- Sits on a small swinging lever and presses a snap switch that reports a charged spring.
- Lever: 2 mm sheet with a reamed 4 mm hole.
- Switch plunger: domed, 4 mm across, centred 10 mm from the lever's face. It pushes sideways on the stud with about 4 N.
- The stud moves with the lever, 8° and back, and must stay square to it.
- The switch body begins 4 mm from the lever's face.
- On the lever's other side, the lobe of a turning cam sweeps right across this hole, 0.5 mm from the sheet. The lever has 0.2 mm of end play toward it.
- Indoors, 20,000 operations, 1,500 a year.

The force is tiny, but it acts 10 mm out from a sheet only 2 mm thick. A bare pin pressed into that hole would soon lean. A collar, 7 mm across and 2 thick, therefore seats against the lever's face and keeps the stud square. It ends 2 mm short of the switch body.

Beyond the collar, a 4 mm finger runs to 12 mm from the lever, so it covers the plunger's full width. Bending there is about 5 MPa, so strength decides nothing, and free-cutting steel turns fastest.

The seat is 4.03 mm, a light press, and 2 mm long, so it ends flush with the sheet's far side. A seat of 2.5 mm would stand 0.5 mm proud there, which is the whole gap to the cam's lobe, and with the lever's end play the lobe would strike it by 0.2 mm. Flush, it leaves at least 0.3 mm. The stud is turned from both ends and zinc plated, with the press seat masked.

CAD program (build123d, mm):

```python
"""Switch stud. It presses the front switch; its collar holds it square in the charge lever.

The lever's sheet lies from z = -2 to z = 0, and the switch is on its -z side.
"""

import math
from build123d import *

TIGHT = 0.03
EDGE = 0.4
FINE_EDGE = 0.3
ARM_SHEET = 2
ARM_PIN = 4


def outline(*corners):
    """A face through corners (x, y) or (x, y, radius)."""
    ends = []
    for k, corner in enumerate(corners):
        here = Vector(*corner[:2])
        a, b = ((Vector(*corners[j % len(corners)][:2]) - here).normalized() for j in (k - 1, k + 1))
        if len(corner) == 2:
            ends.append([here])
        else:
            half, r = math.radians(a.get_angle(b)) / 2, corner[2]
            ends.append([here + a * (r / math.tan(half)), here + (a + b).normalized() * (r / math.sin(half) - r), here + b * (r / math.tan(half))])
    with BuildSketch(mode=Mode.PRIVATE) as sketch:
        with BuildLine():
            for before, end in zip(ends[-1:] + ends, ends):
                if (before[-1] - end[0]).length > 1e-6:
                    Line(before[-1], end[0])
                if len(end) == 3:
                    ThreePointArc(*end)
        make_face()
    return sketch.sketch


def spin(*corners, mode=Mode.ADD):
    revolve(Plane.XZ * outline(*corners), Axis.Z, mode=mode)


def turn(start, *steps, hole=0, edge=EDGE):
    """A round body from start through steps (diameter, end), with its ends and shoulders chamfered."""
    corners, z, sizes = [], start, [0, *[d for d, _ in steps], 0]
    for (d, end), before, after in zip(steps, sizes, sizes[2:]):
        corners += [(d / 2 - edge, z), (d / 2, z + edge)] if d - before > 4 * edge > 0 else [(d / 2, z)]
        corners += [(d / 2, end - edge), (d / 2 - edge, end)] if d - after > 4 * edge > 0 else [(d / 2, end)]
        z = end
    spin((hole / 2, start), *corners, (hole / 2, z))


with BuildPart() as stud:
    turn(-14, (ARM_PIN, -ARM_SHEET - 2), (7, -ARM_SHEET), (ARM_PIN + TIGHT, 0), edge=FINE_EDGE)  # its seat ends flush, clear of the cam's lobe

result = stud.part
```
